This lever head links a jaw to the right handle and houses the wear adjuster. Quantity: 3,000 a year.

Datum: midway between the jaw-tail pins, tool shut, y toward the jaws, z = 0 at mid-thickness, front positive. Interfaces:

- Tail pin, 9.97 mm, at (26, 0), riveted over faces 26 mm apart; jaw eye 8 mm thick. Load 10.6 kN.
- Arm, 8 mm thick, entering from the left and reaching x = 34, y = -66, with its lower corners rounded to 10 mm. It rocks on a fixed 10 m6 × 20 dowel at (22, -23), 19.4 kN.
- Eccentric at (22, -51.5), inserted from behind: journals 15.95 mm rear and 9.45 mm front, 8.8 kN shared. Its 19 mm dial lies on the rear face at z = -13.
- M4 × 12 lock screw, radial from the right, at z = -7.5.
- Handle axis from (27, -88), 10° outward; flattened tube bore 25 × 8.5 mm, 8 mm cross pin 47 mm along.
- Left lever's stop lands on the inner edge, y = -62.5 to -81.5, 1.6 kN.

So many bosses and bores call for a casting with machined fits. I investment-cast 42CrMo4 and toughen it to about 34 HRC.

The body is 22 mm thick, with 26 mm bosses at the tail pin and the eccentric. An 8.2 mm slot, open at the top and to the left, takes the jaw eye and the arm. It runs out in a 40 mm radius, so an 80 mm side-and-face cutter can sweep it, and it leaves a closed wall on the right, below the jaw eye. The cutter's axis passes only 9.5 mm from the inner edge, so it must be a special cutter on a neck of at most 18 mm; the 27 mm arbor of a standard one would foul the head.

The eccentric's holes step from 16 mm behind to 9.5 mm in front, so it goes in from the rear. The front hole has its lead-in on the inner side.

The dowel seat is ground to 9.99 mm for a press fit. It is blind, and the 1.2 mm left in front keeps the dowel from working through. The M4 hole is tapped from the outer edge into the rear journal. A sunk mark on the rear boss serves as the dial's index. The tang is 55 mm long and slightly tight in the tube.

The part in FreeCAD (millimetres):

```python
"""Right head."""

import math

import FreeCAD as App
import Part
from FreeCAD import Vector

SIDE_PLAY = 0.2  # across the milled slot
LEAD_IN = 0.5  # at the mouths of the tail pin's and the eccentric's holes
TAIL_T = 8
TAIL_X = 26
HEAD_T = 22
BOSS_T = 26
EDGE_R = 1.5
FORK_W = TAIL_T + SIDE_PLAY
TOGGLE_D = 10
SPLAY = 10  # degrees of each handle from the centre line
SHOULDER = (27, -88)
RIGHT_TOP = [(15, 6), (33.5, 6)]
RIGHT_FLANKS = [(5.3, -19), (42.5, -12)]
RIGHT_SHOULDER = (-17.5, 15.5)
RIGHT_BOSS = [(14, 5), (33, 12), (38.5, -2), (29, -11), (15, -7.5)]
RIGHT_FLOOR = (36.5, -13)  # where the floors of fork and arm pocket meet
POCKET_R, POCKET_Y = 40, -49  # the pocket runs out in the cutter's arc
ADJUSTER = (22, -51.5)
ADJUSTER_D, TIP_D = 25, 9.5
FULCRUM = (ADJUSTER[0], -23)  # the arm rocks on it as the eccentric turns
FULCRUM_SEAT, FULCRUM_DRILL = 9.99, 9.8  # N7 for the dowel's m6
SEAT_DEPTH = 19.2
FULCRUM_DEPTH = 20.8
JOURNAL_D = 16
DIAL_D = 19
TICK_W, TICK_L, TICK_DEPTH = 1, 2.5, 0.3
LOCK_Z = -7.5
LOCK_D = 4
INDEX = (ADJUSTER[0], ADJUSTER[1] + (DIAL_D + TICK_L) / 2)  # the dial's ticks are read against it
TUBE_D, TUBE_WALL = 22, 1.5
FLAT_W = 28
FLAT_T = 11.5
CROSS_PIN_AT, CROSS_PIN_D = 47, 8  # a grooved pin, flush with the flats, locks the tube on its tang
TANG_L, TANG_TIGHT = 55, 0.06


def handle_place(side):
    """The shoulder of the left (-1) or right (1) head; the handle runs down its -Y."""
    return App.Placement(
        Vector(side * SHOULDER[0], SHOULDER[1], 0), App.Rotation(Vector(0, 0, 1), side * SPLAY)
    )


def shoulder(side, corners):
    return [handle_place(side).multVec(Vector(x, 0, 0)) for x in corners]


def rounded_polygon(points, radii):
    corners = [Vector(*p) for p in points]
    arcs = []
    for i, (corner, r) in enumerate(zip(corners, radii)):
        back = (corners[i - 1] - corner).normalize()
        ahead = (corners[(i + 1) % len(corners)] - corner).normalize()
        half = back.getAngle(ahead) / 2
        reach = r / math.tan(half)
        middle = corner + (back + ahead).normalize() * (r / math.sin(half) - r)
        arcs.append((corner + back * reach, middle, corner + ahead * reach))

    edges = []
    for i, (start, middle, end) in enumerate(arcs):
        following = arcs[(i + 1) % len(arcs)][0]
        edges.append(Part.Arc(start, middle, end).toShape())
        edges.append(Part.LineSegment(end, following).toShape())
    return Part.Face(Part.Wire(edges))


def slot(length, width):
    """A round-ended face along X, centred on the origin."""
    r = width / 2
    x = length / 2 - r
    return Part.Face(Part.Wire([
        Part.LineSegment(Vector(-x, -r, 0), Vector(x, -r, 0)).toShape(),
        Part.Arc(Vector(x, -r, 0), Vector(x + r, 0, 0), Vector(x, r, 0)).toShape(),
        Part.LineSegment(Vector(x, r, 0), Vector(-x, r, 0)).toShape(),
        Part.Arc(Vector(-x, r, 0), Vector(-x - r, 0, 0), Vector(-x, -r, 0)).toShape(),
    ]))


def cast_slab(outline, thickness):
    """A cast plate about Z = 0, with both rims rounded."""
    slab = outline.extrude(Vector(0, 0, thickness))
    rims = [e for e in slab.Edges if e.BoundBox.ZLength < thickness / 2]
    return slab.makeFillet(EDGE_R, rims).translated(Vector(0, 0, -thickness / 2))


def cross_hole(side):
    length = TUBE_D + 1
    start = handle_place(side).multVec(Vector(0, -CROSS_PIN_AT, -length / 2))
    return Part.makeCylinder(CROSS_PIN_D / 2, length, start)


def head_body(side, outline):
    """A head's slab with the flat tang on which the tube is swaged and pinned."""
    profile = slot(FLAT_W - 2 * TUBE_WALL + TANG_TIGHT, FLAT_T - 2 * TUBE_WALL + TANG_TIGHT)
    tang = profile.rotated(Vector(0, 0, 0), Vector(1, 0, 0), 90).extrude(Vector(0, -TANG_L, 0))
    end = min(tang.Faces, key=lambda f: f.CenterOfMass.y)
    tang = tang.makeFillet(2, end.Edges)
    tang.Placement = handle_place(side) * tang.Placement

    body = cast_slab(outline, HEAD_T).fuse(tang)
    middle = handle_place(side).Base
    root = min(body.Faces, key=lambda f: f.CenterOfMass.distanceToPoint(middle))
    inner = next(w for w in root.Wires if not w.isSame(root.OuterWire))
    return body.makeFillet(0.8, inner.Edges)


def right_casting():
    corners = [RIGHT_TOP[0], RIGHT_FLANKS[0], *shoulder(1, RIGHT_SHOULDER), RIGHT_FLANKS[1], RIGHT_TOP[1]]
    disc = Part.Face(Part.Wire(Part.makeCircle(ADJUSTER_D / 2, Vector(*ADJUSTER, 0))))
    tick = (
        slot(TICK_L + TICK_W, TICK_W)
        .rotated(Vector(0, 0, 0), Vector(0, 0, 1), 90)
        .translated(Vector(*INDEX, -BOSS_T / 2))
        .extrude(Vector(0, 0, TICK_DEPTH))
    )
    return (
        head_body(1, rounded_polygon(corners, [2, 60, 2, 2, 35, 2]))
        .fuse(cast_slab(rounded_polygon(RIGHT_BOSS, [8, 7, 9, 9, 9]), BOSS_T))
        .fuse(cast_slab(disc, BOSS_T))
        .cut(tick)
    )


def pin_hole(body, at, z, d, depth):
    """Drill up from z, with a 45 degree lead-in at the mouth."""
    mouth = Vector(*at, z)
    r = d / 2 + LEAD_IN
    drill = Part.makeCylinder(d / 2, depth, mouth)
    return body.cut(drill.fuse(Part.makeCone(r, 0, r, mouth)))


fork = Part.makeBox(100, 30, FORK_W, Vector(-50, RIGHT_FLOOR[1], -FORK_W / 2))
pocket = (
    slot(2 * abs(POCKET_Y) + 2 * POCKET_R, 2 * POCKET_R)
    .rotated(Vector(0, 0, 0), Vector(0, 0, 1), 90)
    .translated(Vector(RIGHT_FLOOR[0] - POCKET_R, 0, -FORK_W / 2))
    .extrude(Vector(0, 0, FORK_W))
)
head = right_casting().cut(cross_hole(1)).cut(fork.fuse(pocket).removeSplitter())

head = pin_hole(head, ADJUSTER, FORK_W / 2, TIP_D, BOSS_T / 2)
for at, d, depth in ((TAIL_X, 0), TOGGLE_D, BOSS_T), (ADJUSTER, JOURNAL_D, BOSS_T / 2):
    head = pin_hole(head, at, -BOSS_T / 2, d, depth)
fulcrum = Vector(*FULCRUM, -HEAD_T / 2)
head = head.cut(
    Part.makeCylinder(FULCRUM_DRILL / 2, FULCRUM_DEPTH, fulcrum).fuse(
        Part.makeCylinder(FULCRUM_SEAT / 2, SEAT_DEPTH, fulcrum)
    )
)

# tapped M4, from the outer edge
lock = Part.makeCylinder(LOCK_D / 2, ADJUSTER_D, Vector(*ADJUSTER, LOCK_Z), Vector(1, 0, 0))

result = head.cut(lock).removeSplitter()
Part.show(result)
```
